- Guides one edge of the uppermost electrode plate in a vacuum plasma chamber. The same rail serves the left and right walls, 200 mm apart; 400 a year.
- Datum: the plate's underside for heights, the chamber's front face for depths.
- Plate: 184 wide, 210 long, 4 thick, 0.36 kg, with no work on it. Home is 25 to 235 deep; it is drawn out forward by hand.
- Wall: M4 threads 11.5 up, 34.5 and 250.5 deep. Each screw bears on a steel sleeve 6 across that stands on the wall. The sleeve's flange, 7.8 across, starts 7.1 off the wall; the screw head ends 12 off it.
- Room: 15 to 265 deep, and up to 22 above the datum.
- The plate is earthed through a contact of its own. It must stay insulated from the wall, where a loose touch would arc.
- Oxygen plasma. The plate may reach an estimated 250 °C; allow for a rail 100 K warmer than the wall.

The rail has to insulate, let a bare plate slide and stand about 250 °C in oxygen plasma. PTFE does all three, up to 260 °C, and is milled from solid.

It is 240 long, 21.5 high and 12 thick, so the screw heads end flush with its face. The slot is 4.5 high for the 4 mm plate and 5 deep: the plate enters 4 and keeps 1 mm of side play. Both slot ends flare by 1 mm above and below, because the rail is turned end for end on the opposite wall.

PTFE creeps under a screw. The head seats are therefore cut 5 deep, which leaves 7 mm under a sleeve flange at 7.1, and the steel takes the load.

Over the 216 between screws PTFE grows 216 x 0.00012 x 100 = 2.6 mm. One hole is round, 6.2; the other is a slot 2.5 longer each way, and its head seat reaches 2.5 further in. The 6 mm sleeves and their flanges add 0.1 of play at each screw, so the rail has 2.7 in which to grow.

The model, in CadQuery:

```python
"""Top rail."""

import cadquery as cq

SHELF_T = 4
RAIL_L, RAIL_T, RAIL_SLOT, RAIL_SLOT_DEEP, RAIL_SCREW_Y, RAIL_SCREW_Z = 240, 12, 4.5, 5, 108, 9.5
TOP_RAIL_SPAN = (-5.5, 16)
RAIL_FLARE, RAIL_SEAT_W, RAIL_SEAT_DEEP = (4, 1), 8, 5
RAIL_GROWTH = 2.5  # between its screws, 100 K above the wall
RAIL_SEAT_ENDS = (RAIL_SCREW_Y, RAIL_SCREW_Y - RAIL_GROWTH)  # over the hole, and as far in as the slot
SLEEVE_HOLE = 6.2

RAIL_SCREWS = [(-RAIL_SCREW_Y, RAIL_SCREW_Z), (RAIL_SCREW_Y, RAIL_SCREW_Z)]


def rail_slot():
    """The shelf's way, flared at both ends to lead it in."""
    (length, flare), end, low, high = RAIL_FLARE, RAIL_L / 2, -SHELF_T / 2, RAIL_SLOT - SHELF_T / 2
    right = [(end - length, low), (end, low - flare), (end, high + flare), (end - length, high)]
    return right + [(-x, y) for x, y in right[::-1]]


def growth_slot():
    """One end of a rail slides on its sleeve as the PTFE warms."""
    return (
        cq.Workplane("XY")
        .pushPoints(RAIL_SCREWS[1:])
        .slot2D(2 * RAIL_GROWTH + SLEEVE_HOLE, SLEEVE_HOLE)
        .extrude(RAIL_T)
    )


def rail(low, high):
    """Lies on the wall at z = 0. y = 0 is the middle plane of the shelf (the electrode plate), 2 above its underside; x = 0 is 142.5 deep."""
    part = (
        cq.Workplane("XY", origin=(0, low, 0))
        .box(RAIL_L, high - low, RAIL_T, centered=(True, False, False))
        .copyWorkplane(cq.Workplane("XY", origin=(0, 0, RAIL_T)))
        .polyline(rail_slot())
        .close()
        .cutBlind(-RAIL_SLOT_DEEP)
        .pushPoints(RAIL_SCREWS[:1])
        .hole(SLEEVE_HOLE)
        .cut(growth_slot())
    )
    # the seats of the screw heads run out at the ends
    for side, end in zip((-1, 1), RAIL_SEAT_ENDS):
        part = (
            part.pushPoints([(side * RAIL_L / 2, RAIL_SCREW_Z)])
            .slot2D(2 * (RAIL_L / 2 - end) + RAIL_SEAT_W, RAIL_SEAT_W)
            .cutBlind(-RAIL_SEAT_DEEP)
        )
    return part


result = rail(*TOP_RAIL_SPAN)
```
